The base of a robot's thumb is a nickel-plated aluminium casting, open at the back so that its drive can be laid in. It needs a lid that completes its rounded form; 2,000 a year.

Positions are from the thumb's bend axis: x negative toward the root, z toward the back.

- The joint plane is at z = 6.7. There the base is 21 mm wide at x = -24 and 19 mm at x = -3. The finished back rises to z = 20.4 and 17.1 at these places. From x = -11.4 forward the base's rim lies lower, at z = 6.1. At the root, the base's ears for the drive's pin stand up behind x = -37.8, and the lid must end short of them.
- The base has M1.6 threads at x = -17.9, 8.6 mm to each side, and 2.3 mm locating holes at x = -30, 7.9 mm to each side.
- The drive's head, 11.4 mm wide, reaches z = 16.5 between x = -17 and -10.
- With the thumb open, the next piece's rear edge runs from (-5.8, 5.5) to (-1.6, 16.5). Bending moves it away.
- A rubber cuff, slipped on from the root, reaches to x = -24 and must not slide back.
- The lid carries no drive force, only knocks of 30 N.

The lid has to continue a curved casting without a visible step and take the same plating, so it is die-cast in the same kind of alloy, A380. One shot gives the curved 1.25 mm wall, the bosses, the pegs and the cuff's barb. Only the two screw holes are drilled.

The bosses stand at the sides and stop about 6 mm from the middle, which leaves the 11.4 mm drive free. Outside, recesses sink the M1.6 heads to a seat at z = 10.1. Two pegs, 1.95 mm at the end, drop into the locating holes toward the root, so two screws are enough.

A barb 0.9 mm high crosses the back at x = -27.8. Its steep side faces the tip and holds the cuff, while the slope toward the root lets it slide on. The front edge is hollowed to follow the next piece. If the lid's lower edge ran straight on at z = 6.75 where the base's rim drops to 6.1, a slot 0.65 mm high and about 4 mm long would stay open on each side. So its side walls have a lip 0.6 mm deep there, from x = -11.3 to the front edge. The lip ends at z = 6.15, just clear of the rim, and its rear end slopes like the step in the rim. The gate lies under the cuff, where its mark is hidden.

CAD program (CadQuery, mm):

```python
"""Thumb cover."""

import math
import cadquery as cq

SIDES = (1, -1)
DRAFT = 1.5
BASE_SEAM = 6.7
BASE_WALL = 1.25
BASE_FULL = 2.7
BASE_ROWS = [(-56, 7.3, -2.4, 16.4), (-46, 8.5, -3.9, 17.6), (-38, 9.6, -5.1, 18.9), (-31, 10.3, -6.3, 20), (-24, 10.5, -7, 20.4),
             (-16, 10.4, -6.4, 19.1), (-9, 10, -6.6, 18.1), (-3, 9.5, -7.2, 17.1), (5, 9, -7.2, 16)]
COVER_END, COVER_SCREW, COVER_SEAT, COVER_PEG = -37.6, (-17.9, 8.6), 10.1, (-30, 7.9)
CUFF_RIB = (-27.8, 1.8, 0.9)  # x, reach toward the root and height of the barb that the cuff is stretched over; its steep side looks toward the tip
COVER_JOINT = BASE_SEAM + 0.05


def slope(degrees):
    return math.tan(math.radians(degrees))


def across(points):
    """An outline in x and z, extruded along y."""
    return cq.Workplane("XZ").polyline(points).close().extrude(15, both=True)


def pocket(x, y, length, width, z0, z1, r=1):
    """A drafted block with round corners. The sizes hold at its narrow end, z1."""
    more = abs(z1 - z0) * slope(DRAFT)
    narrow = cq.Sketch().rect(length, width).vertices().fillet(r)
    wide = cq.Sketch().rect(length + 2 * more, width + 2 * more).vertices().fillet(r + more)
    return (
        cq.Workplane("XY", origin=(x, y, 0))
        .placeSketch(narrow.moved(cq.Location((0, 0, z1))), wide.moved(cq.Location((0, 0, z0))))
        .loft(ruled=True)
    )


def peg(d, at, length):
    """A drafted boss whose free end, d across, lies at the point."""
    return cq.Solid.makeCone(d / 2, d / 2 + length * slope(DRAFT), length, cq.Vector(*at), cq.Vector(0, 0, 1))


def oval(t, full):
    """A point on a superellipse of unit size."""
    c, s = math.cos(t), math.sin(t)
    k = (abs(c) ** full + abs(s) ** full) ** (-1 / full)
    return c * k, s * k


def digit_point(row, t):
    """The point of a row at the angle t from +y; both halves lean in from the widest line by the draft."""
    x, half, low, high = row
    c, s = oval(t, BASE_FULL)
    rise = s * (high - BASE_SEAM if math.sin(t) > 0 else BASE_SEAM - low)
    return cq.Vector(x, c * (half - abs(rise) * slope(DRAFT)), BASE_SEAM + rise)


def digit_section(row):
    def curve(first, last, steps):
        points = [digit_point(row, math.radians(first + (last - first) * k / steps)) for k in range(steps + 1)]
        return cq.Edge.makeSpline(points, parameters=list(range(steps + 1)))

    return cq.Wire.assembleEdges([curve(0, 180, 14), curve(180, 360, 14)])


def row_at(rows, x):
    """The row at x, on curves that pass through the given rows and never overshoot them."""
    rates = [[(q - p) / (b[0] - a[0]) for p, q in zip(a, b)] for a, b in zip(rows, rows[1:])]
    slopes = [rates[0], *([2 * p * q / (p + q) if p * q > 0 else 0 for p, q in zip(a, b)] for a, b in zip(rates, rates[1:])), rates[-1]]
    k = next(k for k in range(len(rates)) if x <= rows[k + 1][0])
    h = rows[k + 1][0] - rows[k][0]
    t = (x - rows[k][0]) / h
    return tuple((1 - t) ** 2 * ((1 + 2 * t) * a + t * h * p) + t * t * ((3 - 2 * t) * b + (t - 1) * h * q) for a,
                 b, p, q in zip(rows[k], rows[k + 1], slopes[k], slopes[k + 1]))


def closer(rows, step):
    """The rows with more between them, as a loft through far rows bulges."""
    gaps = [(a[0], b[0] - a[0], math.ceil(max(abs(q - p) for p, q in zip(a, b)) / step)) for a, b in zip(rows, rows[1:])]
    return [*(row_at(rows, x + gap * k / count) for x, gap, count in gaps for k in range(count)), rows[-1]]


def base_body(wall=0):
    """A smooth body along x."""
    rows = [(x, half - wall, low + wall, high - wall) for x, half, low, high in BASE_ROWS]
    return cq.Workplane(obj=cq.Solid.makeLoft([digit_section(row) for row in closer(rows, 2)]))


def ribbed_base():
    """With the rib under the cuff"""
    x, reach, height = CUFF_RIB
    rows = [(row_at(BASE_ROWS, x + along * reach), more) for along, more in ((-1, -0.3), (-0.1, height), (0.4, height), (0.5, -0.3))]
    rings = [digit_section((at, half + more, low - more, high + more)) for (at, half, low, high), more in rows]
    return base_body().union(cq.Workplane(obj=cq.Solid.makeLoft(rings, True)))


def cover_outside():
    """In front, a lip on the side walls follows the base's rim down."""
    lip = COVER_JOINT - 0.6
    side_view = [(COVER_END, COVER_JOINT), (-11.8, COVER_JOINT), (-11.3, lip), (0, lip), (-0.5, 23), (COVER_END + 0.5, 23)]
    x, y = COVER_SCREW
    body = ribbed_base().intersect(across(side_view))
    for side in SIDES:
        body = body.cut(pocket(x, side * (y + 1.4), 3.2, 6, 23, COVER_SEAT, 0.8))
    for side in SIDES:
        body = body.union(cq.Workplane(obj=peg(1.95, (COVER_PEG[0], side * COVER_PEG[1], BASE_SEAM - 1.5), 2)))
    return body


def cover_rooms():
    room = base_body(BASE_WALL)
    for side in SIDES:
        for x, half in ((COVER_SCREW[0], 2.7), (COVER_PEG[0], 1.6)):
            room = room.cut(pocket(x, side * 10.1, 2 * half, 7.9, 23, 3))
    front = (
        across([(-7.9, BASE_SEAM - 2), (-6.3, 11), (-2.6, 15.5), (-2.3, 23), (2, 23), (2, BASE_SEAM - 2)])
        .edges(cq.selectors.NearestToPointSelector((-6.3, 0, 11)))
        .fillet(9)
    )
    return room, front


screw_holes = (
    cq.Workplane("XY", origin=(0, 0, BASE_SEAM))
    .pushPoints([(COVER_SCREW[0], side * COVER_SCREW[1]) for side in SIDES])
    .circle(1.8 / 2)
    .extrude(COVER_SEAT - BASE_SEAM)
)

result = cover_outside()
for room in (*cover_rooms(), screw_holes):
    result = result.cut(room)
```
